Where a power socket's tail enters a motor's cover, water jets and dust must stay out (IP65). The joint is closed once at the factory and perhaps once more in a repair.

- The tail is a round-ended bar, 14 x 2.9 mm.
- It passes through a round-ended window, 14.3 x 3.2 mm.
- Round the window is a groove with the same centre, 17 x 5.9 mm outside and 1.2 mm deep. The socket's flange, 16.8 mm wide, closes it flat, all but the last 0.1 mm at each round end.
- Both faces are mouldings, so the seal must follow slight sink and warp.
- Only two 1.7 mm tapping screws, at opposite corners of the flange, pull the joint shut.
- Oil mist and a warm motor.
- 60,000 a year.

Rubber can't be compressed in volume, so the groove needs free room as well as squeeze. The gasket is a round-ended ring with a section 1 mm wide and 1.5 mm high. Closed to 1.2 mm it is squeezed by a fifth. It then fills 1.5 / (1.2 x 1.5) = 83% of the space between the tail and the groove's outer wall, so the flange can still close fully.

The 0.3 mm of squeeze also takes up unevenness in the two mouldings. The narrow section keeps the force small for two little screws.

Its opening is 14.3 x 3.2 mm, flush with the window and 0.15 mm clear of the tail, so the tail doesn't drag it inward. Outside it measures 16.3 x 5.2 mm, so the flange reaches 0.25 mm past it at each end.

NBR stands oil. The ring is flat, but its 1 mm wall is narrower than a 1.5 mm sheet is thick, and a steel-rule die would pinch it and leave its edges dished. So it is compression-moulded, many to a mould, which 60,000 a year will pay for.

The part in FreeCAD (millimetres):

```python
"""Socket gasket."""

import FreeCAD as App
import Part
from FreeCAD import Vector

TAIL_W = 14
TAIL_L = 2.9
TAIL_PLAY = 0.15
SEAL_W = 1
SEAL_T = 1.5


def round_tail(margin):
    """The outline of the power socket's tail, this much larger all round."""
    r = TAIL_L / 2 + margin
    x = (TAIL_W - TAIL_L) / 2
    return Part.Face(Part.Wire([
        Part.LineSegment(Vector(-x, -r, 0), Vector(x, -r, 0)).toShape(),
        Part.Arc(Vector(x, -r, 0), Vector(x + r, 0, 0), Vector(x, r, 0)).toShape(),
        Part.LineSegment(Vector(x, r, 0), Vector(-x, r, 0)).toShape(),
        Part.Arc(Vector(-x, r, 0), Vector(-x - r, 0, 0), Vector(-x, -r, 0)).toShape(),
    ]))


gasket = round_tail(TAIL_PLAY + SEAL_W).extrude(Vector(0, 0, SEAL_T))
gasket = gasket.cut(round_tail(TAIL_PLAY).extrude(Vector(0, 0, SEAL_T)))

result = gasket
Part.show(result)
```
